A telescopic shaft slides 400 mm and passes up to 21 N m at any length. Two of these parts face each other in the aluminium nose of the outer tube and guide the inner shaft. The datum is the nose's mouth and the shaft's axis. The nose's bore is 26.7 mm wide and 40 mm deep. Three M5 set screws a side, at depths of 7, 20 and 33 mm, push inward with dog points of 3.5 × 2.5 mm. The inner shaft is an extruded 20 mm round, true to 0.2 mm. It has two opposite ribs, 6 mm thick between milled flanks and 25 mm across their tips, beside milled ledges 20 mm across and 10 mm high. In a crash a steel washer on the inner shaft, 25 mm outside and 18 mm inside, pushes the inner ends of both parts toward the mouth with 2.4 kN. Wear must be adjustable on site; 400 are needed a year.

Play between ribs and bush becomes error in the tool's angle, so the guide is split and the screws can close it. Each half has two flats, which bear on the ribs' flanks with 0.04 mm of play in all when new. At 21 N m a flank carries 21 / (2 × 0.0113) = 930 N over 2.45 × 40 mm, or 9.5 MPa. PET with solid lubricant stands that in short peaks only. Sliding dry without a pause, it takes about 0.2 MPa m/s. At a mean speed of 0.3 m/s that is 0.67 MPa, or a mean torque of 1.5 N m; above that it wears fast. The mean torque of the real duty must still be held against this.

A slot 20.1 mm wide guides the shaft sideways on its ledges. The rest stays 0.4 mm off the extruded round, which is too rough to guide. Three 3.45 mm holes take the dog points and hold the half in the nose. In a crash each of the six points bears 400 N, about 46 MPa. In service they also pass the torque to the nose, since the bush is round: 21 / (6 × 0.012) = 290 N each, or 33 MPa. PET yields near 80 MPa. I turn a tube 26.6 mm outside and 40 mm long, then mill it down to the flats and slot it.

The part in FreeCAD (millimetres):

```python
"""Slide bush. One half: its two flats bear on the flanks of the ribs, its slot on the ledges, and in a crash its inner end on the shaft's washer. It slides out of the nose when it is worn."""

import FreeCAD as App
import Part
from FreeCAD import Vector

INNER_D = 20
RIB_W = 6
LEDGE_SPAN, LEDGE_H = 20, 10  # a milled ledge beside each rib guides the tube sideways
GUIDE_D, GUIDE_L, RIB_PLAY, LEDGE_PLAY = 26.6, 40, 0.04, 0.1  # two half bushes, which set screws close on the ribs until nothing rocks
RAW_PLAY = 0.8  # the bushes touch only milled faces, and stay half so far off the extruded ones, which hold 0.2
SET_DOG = (3.5, 2.5)
SET_GRIP = 0.05
SET_Z = (-7, -20, -33)

XZ = App.Placement(Vector(0, 0, 0), App.Rotation(Vector(1, 0, 0), 90))


def drills(points, d, z0, z1, plane=App.Placement()):
    """Cylinders from z0 to z1 of a plane, to be subtracted as holes."""
    return [Part.makeCylinder(d / 2, abs(z1 - z0), Vector(x, y, min(z0, z1))).transformed(plane.toMatrix()) for x, y in points]


base = Vector(0, 0, -GUIDE_L)
slot_w, slot_h = LEDGE_SPAN + LEDGE_PLAY, LEDGE_H + RAW_PLAY

bush = Part.makeCylinder(GUIDE_D / 2, GUIDE_L, base)
bush = bush.cut(Part.makeCylinder((INNER_D + RAW_PLAY) / 2, GUIDE_L, base))
bush = bush.cut(Part.makeBox(slot_w, slot_h, GUIDE_L, Vector(-slot_w / 2, -slot_h / 2, -GUIDE_L)))
bush = bush.common(Part.makeBox(2 * GUIDE_D, GUIDE_D, GUIDE_L, Vector(-GUIDE_D, (RIB_W + RIB_PLAY) / 2, -GUIDE_L)))
bush = bush.cut(drills([(0, z) for z in SET_Z], SET_DOG[0] - SET_GRIP, -GUIDE_D, 0, XZ))

result = bush.removeSplitter()
Part.show(result)
```
